Each wheel of our rail carriage sits between two upright side plates, 15 mm thick. I need the piece that joins such a pair to the carriage's end beam, so that the beam can be drawn up square before the plates are welded to it as well.

Measure from the beam's inner face and its mid-height; the beam is 150 high. The plates stand 100 apart, are 150 high and run right up to that face. Each has four 11 mm holes in a column 140 from the face, at 16 and 48 above and below mid-height. The wheel's rim begins at 323, so stay short of 300. Up to 18 kN presses down on the beam, 120 beyond the face. It's a dry hall with glass dust. We use 160 a year.

The gap and the beam set the outside: a 100 x 150 tube fills the space between the plates and matches the beam's height. It's sawn from S235, which welds to the beam without preparation. Weld it across the top and bottom only, as a bead down its sides would hold the plates off the beam's face.

The wall is 10 mm because it has to hold threads. Each side wall gets four M10 holes facing those in the plates, with a full diameter of engagement, so no nuts have to be held inside a closed tube. The outer holes end 53 from mid-height, still on the flat, which reaches 55 before the corner radius starts.

A length of 190 puts the bolt column 140 from the beam and leaves 50 beyond it, well short of the wheel.

Strength isn't critical. 18 kN x 0.12 m is 2.2 kN m, and on a section modulus of about 160 cm³ that's 14 MPa at the beam's face. The two welds take 2.2 kN m / 0.14 m, or 16 kN each, along the tube, and half of the 18 kN, or 9 kN each, downward. Together that's about 18 kN each: 60 MPa on 60 x 5 mm, which is low too.

The model, in CadQuery:

```python
"""Carriage stub, about its own middle: the beam's inner face is at x = 95.

CHEEK_X and STUB_BOLTS count x from the carriage's middle.
"""

import cadquery as cq

MAIN_TUBE = (100, 150, 5)
CHEEK_X = (1300, 1990)
STUB_L = 190
STUB_BOLTS = [(1850, z) for z in (-48, -16, 16, 48)]


def tube(section, length):
    """A hollow section along x, about the origin."""
    w, h, wall = section
    bore = cq.Workplane().box(length, w - 2 * wall, h - 2 * wall).edges("|X").fillet(wall)
    return cq.Workplane().box(length, w, h).edges("|X").fillet(2 * wall).cut(bore)


bolts = (
    cq.Workplane("XZ")
    .pushPoints([(x - CHEEK_X[1] + STUB_L / 2, z) for x, z in STUB_BOLTS])
    .circle(10 / 2)
    .extrude(MAIN_TUBE[0], both=True)
)

result = tube((*MAIN_TUBE[:2], 10), STUB_L).cut(bolts)
```
